- White centre of a light ring on top of a home gadget. A hand held over it is sensed through it by a 14.4 mm foil stuck to its underside. A sprung contact pin presses up on the foil with 0.6 N.
- It must show where to hold the hand, with a mark that can't rub off.
- Seat: 16.3 mm bore, 1.2 mm deep, on a ledge with a 14.8 mm opening; the corner at the ledge has a 0.3 mm radius. It must stay in for good, top flush.
- Load: a 50 N thumb when the gadget is stuck to the wall.
- Dry rooms, wiped now and then; 50,000 a year.

Sensing through the disc asks for a closed, non-conducting plate, so it is a plain ABS moulding, 16.1 mm across and 1.2 mm thick. That gives 0.1 mm a side in the bore and a flush top.

The mark is moulded, not printed: a 1.3 mm dot between two arcs, 4.5 mm across in all and sunk 0.2 mm. In the mould it stands raised in the cavity, so it costs no extra operation and can't wear off. A full millimetre of plastic remains under it.

The lower edge has a 0.3 mm chamfer to clear the radius in the seat's corner; a sharp edge would ride on it and stand proud. Inside the chamfer 0.35 mm of flat still rests on the ledge all round. That is 16.7 mm², so the thumb presses it with 3 MPa. The loose fit doesn't hold the disc against the pin's 0.6 N, so it is glued in, with a thin bead in the seat's corner: the chamfer leaves room for it there, and the disc still sits down on the ledge. The gate goes on the rim, where the ring covers its mark.

The model, in CadQuery:

```python
"""Sensing disc. Origin: the middle of the top face."""

import math

import cadquery as cq

LEAD_IN = 0.3
RING_BORE = 16.3
RING_FIT = 0.1
DISC_T = 1.2
DOT_D, WAVE_R, WAVE_W, WAVE_ARC, SYMBOL_DEPTH = 1.3, 2, 0.5, 96, 0.2


def polar(radius, angle):
    return radius * math.cos(math.radians(angle)), radius * math.sin(math.radians(angle))


disc = (
    cq.Workplane("XY")
    .circle(RING_BORE / 2 - RING_FIT)
    .extrude(-DISC_T)
    .faces("<Z")
    .edges()
    .chamfer(LEAD_IN)
)

# the sunk sensor symbol: a dot between two waves
dot = cq.Workplane("XY").circle(DOT_D / 2).extrude(-SYMBOL_DEPTH)
inner, outer = WAVE_R - WAVE_W / 2, WAVE_R + WAVE_W / 2
start, end = 90 - WAVE_ARC / 2, 90 + WAVE_ARC / 2
wave = (
    cq.Workplane("XY")
    .moveTo(*polar(outer, start))
    .threePointArc(polar(outer, 90), polar(outer, end))
    .tangentArcPoint(polar(inner, end), relative=False)
    .threePointArc(polar(inner, 90), polar(inner, start))
    .tangentArcPoint(polar(outer, start), relative=False)
    .close()
    .extrude(-SYMBOL_DEPTH)
)
disc = disc.cut(dot).cut(wave).cut(wave.rotate((0, 0, 0), (0, 0, 1), 180))

result = disc
```
